This plate closes the underside of a small quadcopter's centre and carries the payload. Take its middle as datum, with x and y along the two arm lines.

It lies on four clamp blocks, centred 37 mm out on each arm line. Each block is 14 mm long along the arm and 41 mm across, with two M3 threads 16 mm either side of the line. A hard landing on one arm puts about 260 N in the plate's plane through one block's two screws.

Supply leads come out of the arm tubes 30 mm from the middle. They loop out through the plate within 29 mm of the middle, along both lines, and spread to 13 mm either side of the x line. The loops stand 8 mm out below the plate.

The payload is 0.3 kg, on two straps of 16 x 1.5 mm that run in the y direction, between the clamp blocks. We need 1,000 a year.

The plate is flat and needs holes, slots and an opening, so I rout it from 1.5 mm phenolic laminate, with no tooling. The 260 N bears on two 3 mm screws: 260 / (2 x 3 x 1.5) = 29 MPa, which the laminate takes easily.

The outline is an octagon with a 41 mm wide ear over each block. It reaches 45.5 mm, just past the blocks' ends at 44. Eight 3.4 mm holes match the threads.

The leads get a cross-shaped opening, 58 mm long and 12 mm wide, that stops 1 mm short of the blocks. Along x it swells to 26 mm, where the leads spread.

Eight slots of 19 x 2 mm, centred at x = ±21.5 and at y = ±16 and ±22, take the straps. A 16 mm strap there ends at x = 29.5, just clear of the block. With only the four slots at y = ±16, a strap crosses the opening from x = 13.5 to 29.5, right where the x line's leads come out, and they can't pass it. So each strap end turns back round the 4 mm bar between two slots and stays off the opening. The outer slots keep 3.2 mm to the plate's edge. The straps are threaded before the plate is screwed on, while its inner face can be reached. A payload drawn up to the plate crushes the leads' 8 mm loops, so I ask its designer for two firm pads against the plate, 12 x 24 mm and 10 mm thick, at x = ±37 between the screw heads. There they are clear of leads and straps, and leave the loops 2 mm. A payload too short to reach both pads needs a stiff tray that does. Inside corners have 1.5 mm radius for a 3 mm cutter; only the slots need a finer one.

The model, in build123d:

```python
"""Belly plate."""

import math
from build123d import *

M3_CLEAR = 3.4
SHEET = 1.5
PLATE_U, PLATE_EAR, PLATE_WAIST = 45.5, 20.5, 41
PLATE_R, INSIDE_R = 3.5, 1.5
PLATE_SCREW_U, PLATE_SCREW_V = 37, 16
CROSS_LENGTH, CROSS_WIDTH, OPENING_WIDTH = 58, 12, 26
SLOT_U, SLOT_ROWS, SLOT_LENGTH, SLOT_WIDTH = 21.5, (16, 22), 19, 2  # a strap end turns back round the bar between two rows


def polar(radius, angle):
    return radius * math.cos(math.radians(angle)), radius * math.sin(math.radians(angle))


def turned(x, y, angle):
    c, s = polar(1, angle)
    return x * c - y * s, x * s + y * c


PLATE_SCREWS = [turned(PLATE_SCREW_U, side * PLATE_SCREW_V, a) for a in range(0, 360, 90) for side in (-1, 1)]


def plate_outline():
    """Octagon with a square ear over each clamp block."""
    neck = PLATE_WAIST * math.sqrt(2) - PLATE_EAR
    ear = ((neck, -PLATE_EAR), (PLATE_U, -PLATE_EAR), (PLATE_U, PLATE_EAR), (neck, PLATE_EAR))
    with BuildSketch() as outline:
        Polygon(*[turned(x, y, a) for a in range(0, 360, 90) for x, y in ear], align=None)
        fillet(outline.vertices(), PLATE_R)
    return outline.sketch


def plate_opening(swelling):
    """Cross-shaped wire opening; with swelling set, it widens along x."""
    x, y = CROSS_LENGTH / 2, CROSS_WIDTH / 2
    with BuildSketch() as opening:
        if swelling:
            with BuildLine():
                ThreePointArc((x, y), (0, OPENING_WIDTH / 2), (-x, y))
                Line((-x, y), (-x, -y))
                ThreePointArc((-x, -y), (0, -OPENING_WIDTH / 2), (x, -y))
                Line((x, -y), (x, y))
            make_face()
        else:
            Rectangle(CROSS_LENGTH, CROSS_WIDTH)
        Rectangle(CROSS_WIDTH, CROSS_LENGTH)
        fillet(opening.vertices(), INSIDE_R)
    return opening.sketch


with BuildPart() as plate:
    with BuildSketch():
        add(plate_outline())
        add(plate_opening(True), mode=Mode.SUBTRACT)
        for v in SLOT_ROWS:
            with GridLocations(2 * SLOT_U, 2 * v, 2, 2):
                SlotOverall(SLOT_LENGTH, SLOT_WIDTH, mode=Mode.SUBTRACT)
    extrude(amount=SHEET)
    with Locations(*PLATE_SCREWS):
        Hole(M3_CLEAR / 2)

result = plate.part
```
